On the travelling table of a film bending tester, one piece must carry the moving upright plate and keep fingers out of the gap beside it. With x from the upright plate's back, y from the centreline and z from the table's top, the plate is 150 wide and brings M4 screws at y ±20 and ±55, z 7.5, reaching 6 mm past its back, and a 4 mm pin 4 mm long at y 0, z 6; the table is 80 wide, with M4 threads at x 58 and 83, y ±25, and 4 mm pins 4 high at x 18 and 68, y 0. A standing sensor cover lies 1 mm below, from y 44.5 to 60.5, and its end comes to x 42 when the table is furthest in, where no opening may show. Loads are 30 N at z 95 and 850 N at z 10, both towards +x; twenty a year.

This becomes a T, milled from 6061-T6 plate 15 thick. The stem is 80 wide like the table and 90 long, to take in the threads at x 83. The bar of the T spans the upright plate's 150 mm but is only 6 thick, just enough for the full reach of the outer screws. The inner two go into threads 7.5 deep.

On the cover's side a web 3 thick runs back to x 44 and out to y 62. At the table's furthest point it still laps the cover by 2 mm, so no shear gap opens.

A keyway 4.04 wide, open below, takes the upright plate's pin and lets its foot stand on the table. Of the table's pins, one has a close hole and the other a slot along x. Four sunk M4 screws hold the stem down. The face behind the upright plate is flat to 0.015 mm, and the edges are tumbled before black anodising.

The model, in OpenSCAD:

```openscad
// Adapter plate.

$fn = 96;

eps = 0.01;

// M4 screws
SCREW = 4;
PITCH = 0.7;
CORE = 3.3;
CLEARANCE = 4.5;
COUNTERBORE = 8;
SUNK = 4.5;
RUN_OUT = 2;  // pitches of drilled hole under a blind thread
POINT_ANGLE = 118;
DOWEL_PROUD = 4;
// the loose part's hole and slot
DOWEL_SLIP = 4.04;
DOWEL_SLOT_L = 6;
DOWEL_ROOM = 5;
DOWEL_CORE = 3.8;
DOWEL_CORE_PAST = 1;
EDGE = 0.5;  // chamfer of the outer edges
LEAD_IN = 0.3;
JAW_W = 150;
JAW_T = 20;
GAP = 70;
BACKING_T = 15;  // thickness of the adapter plate
JAW_SCREW_Y = [20, 55];
JAW_TAP_DEEP = 7.5;
KEYWAY_H = 8.5;
RISER_L = 38;
STAGE_W = 80;
TABLE_X = 211;
TABLE_GRID = 25;
TABLE_DOWELS = [-65, -15];
ADAPTER_L = 90;
ADAPTER_R = 3;
WING_T = 6;
WING_R = 6;
// a web behind the far wing; it laps the sensor cover over the whole stroke, so that no shear gap opens
GUARD_L = 44;
GUARD_Y = 62;
GUARD_T = 3;
MOVING_X = RISER_L + GAP;
ADAPTER_X = MOVING_X + JAW_T;
ADAPTER_HOLES = [for (k = [-1, 0], side = [-1, 1])
    [TABLE_X + k * TABLE_GRID - ADAPTER_X, side * TABLE_GRID, BACKING_T]];
ADAPTER_DOWELS = [for (x = TABLE_DOWELS) [TABLE_X + x - ADAPTER_X, 0, 0]];

// Corners are [x, y, fillet radius], counterclockwise.
NEAR_SIDE = [
    [0, -JAW_W / 2, 0],
    [WING_T, -JAW_W / 2, 0],
    [WING_T, -STAGE_W / 2, WING_R],
    [ADAPTER_L, -STAGE_W / 2, ADAPTER_R],
    [ADAPTER_L, STAGE_W / 2, ADAPTER_R]
];
FAR_WING = [
    [WING_T, JAW_W / 2, 0],
    [0, JAW_W / 2, 0]
];
OUTLINE = concat(NEAR_SIDE, [[WING_T, STAGE_W / 2, WING_R]], FAR_WING);
GUARD = concat(NEAR_SIDE, [
    [GUARD_L, STAGE_W / 2, WING_R],
    [GUARD_L, GUARD_Y, ADAPTER_R],
    [WING_T, GUARD_Y, WING_R]
], FAR_WING);


function xy(p) = [p[0], p[1]];
function unit(v) = v / norm(v);

// The filleted outline of square corners, moved inwards by inset.
function ring(corners, inset) = let (n = len(corners)) [
    for (i = [0 : n - 1])
        let (
            p = xy(corners[i]),
            r = corners[i][2],
            come = unit(p - xy(corners[(i + n - 1) % n])),
            go = unit(xy(corners[(i + 1) % n]) - p),
            turn = cross(come, go),
            centre = p + r * (go - come),
            steps = ceil($fn / 4)
        )
        each r == 0
            ? [p + turn * inset * (go - come)]
            : [for (k = [0 : steps])
                let (a = 90 * k / steps)
                centre + (r - turn * inset) * (sin(a) * come - cos(a) * go)]
];

// A plate through levels of [z, inset].
module plate(corners, levels) {
    n = len(ring(corners, 0));
    top = (len(levels) - 1) * n;
    polyhedron(
        points = [for (level = levels, p = ring(corners, level[1])) [p[0], p[1], level[0]]],
        faces = concat(
            [[for (i = [0 : n - 1]) i]],
            [for (k = [0 : len(levels) - 2], i = [0 : n - 1])
                let (a = k * n + i, b = k * n + (i + 1) % n)
                [a, a + n, b + n, b]],
            [[for (i = [n - 1 : -1 : 0]) top + i]]
        ),
        convexity = 6
    );
}

// The hole tools go down from a face at z = 0.
module drilled(d, deep) {
    translate([0, 0, -deep])
        cylinder(d = d, h = deep + eps);
}

function point_length(d) = d / 2 / tan(POINT_ANGLE / 2);

module blind_drilled(d, deep) {
    rotate_extrude()
        polygon([
            [0, -deep - point_length(d)],
            [d / 2, -deep],
            [d / 2, eps],
            [0, eps]
        ]);
}

module tapped(deep) {
    drilled(SCREW, deep);
    blind_drilled(CORE, deep + RUN_OUT * PITCH);
}

module counterbored(through) {
    drilled(CLEARANCE, through + eps);
    drilled(COUNTERBORE, SUNK);
}

// A fitted bore with its lead-in.
module seat(d, deep) {
    drilled(d, deep);
    translate([0, 0, -LEAD_IN])
        cylinder(r1 = d / 2, r2 = d / 2 + LEAD_IN + eps, h = LEAD_IN + eps);
}

module blind_reamed(d, deep) {
    seat(d, deep);
    blind_drilled(DOWEL_CORE, deep + DOWEL_CORE_PAST);
}

// A slot along x, open below.
module slot(between, d, high) {
    translate([0, 0, -eps])
        linear_extrude(high + eps)
            hull()
                for (side = [-1, 1])
                    translate([side * between / 2, 0])
                        circle(d = d);
}

// In an underside: a hole for one dowel, and for the other a slot that points at it.
module dowel_hole_and_slot(hole, other) {
    translate(hole)
        rotate([180, 0, 0])
            blind_reamed(DOWEL_SLIP, DOWEL_ROOM);
    translate(other)
        slot(DOWEL_SLOT_L - DOWEL_SLIP, DOWEL_SLIP, DOWEL_ROOM);
}

// Takes the dowel of a bending plate; it is open below, so that the plate stands on its foot.
module jaw_keyway() {
    slot(2 * DOWEL_PROUD, DOWEL_SLIP, KEYWAY_H);
}

// Places a hole tool on both sides of the jaw's face.
module jaw_screws(y) {
    for (side = [-1, 1])
        translate([0, side * y, BACKING_T / 2])
            rotate([0, -90, 0])
                children();
}


difference() {
    union() {
        plate(OUTLINE, [[EDGE, 0], [BACKING_T - EDGE, 0], [BACKING_T, EDGE]]);
        plate(GUARD, [[0, EDGE], [EDGE, 0], [GUARD_T, 0]]);
    }
    for (p = ADAPTER_HOLES)
        translate(p)
            counterbored(BACKING_T);
    dowel_hole_and_slot(ADAPTER_DOWELS[0], ADAPTER_DOWELS[1]);
    jaw_screws(JAW_SCREW_Y[0])
        tapped(JAW_TAP_DEEP);
    jaw_screws(JAW_SCREW_Y[1])
        drilled(SCREW, WING_T + eps);
    jaw_keyway();
}
```
